Two steel tubes on an exercise machine, one 70 in diameter with a 2 mm wall and one 76 with a 3 mm wall, each need a threaded seat for an M10 dog-point set screw. Each tube has a 14 mm hole where the seat goes. On the first tube the screw, 16 long, pins a plastic guide sleeve. On the second, 20 long, its 7 mm dog enters a slot in a neck that turns inside, 8 below the tube's surface; it ends the turn and keeps the neck from being pulled out by 320 N along the tube. One design serves both places, 600 a year in all. The screws have locking patches and are set from outside.

A 2 or 3 mm wall holds too few turns of an M10 thread, so the thread gets its own boss. It is turned from S235 bar, which welds readily to the tube, and tapped M10 through in one pass.

A spigot of 13.8 by 2 drops into the 14 mm hole and centres the boss for welding; at that length it does not stand into the thinner tube's bore. The body is 20 in diameter and 12 high. That leaves 5 of wall round the thread, and at least 9.5 of the thread grips either screw, nearly a full diameter. The flat underside rests on the tube's crest and stands off by about 1.5 at its sides, which the weld fills. The 320 N acts some 9 below the surface, a moment of only 2.9 N m. Edges have 0.5 chamfers.

CAD program (CadQuery, mm):

```python
"""Dog boss."""

import cadquery as cq

EDGE = 0.5  # lead-in chamfer of turned pieces
TUBE_WALL = 2
DOG_THREAD = 10
DOG_BOSS_D = 20
DOG_BOSS_L = 12
DOG_SPIGOT = 14

spigot = (
    cq.Workplane("XY", origin=(0, 0, -TUBE_WALL))
    .circle((DOG_SPIGOT - 0.2) / 2)
    .extrude(TUBE_WALL)
    .faces("<Z")
    .chamfer(EDGE)
)

result = (
    cq.Workplane("XY")
    .circle(DOG_BOSS_D / 2)
    .extrude(DOG_BOSS_L)
    .edges("%CIRCLE")
    .chamfer(EDGE)
    .union(spigot)
    .faces(">Z")
    .workplane(origin=(0, 0, 0))
    .hole(DOG_THREAD)
    .edges("%CIRCLE")
    .edges(cq.selectors.RadiusNthSelector(0))
    .chamfer(EDGE)
)
```
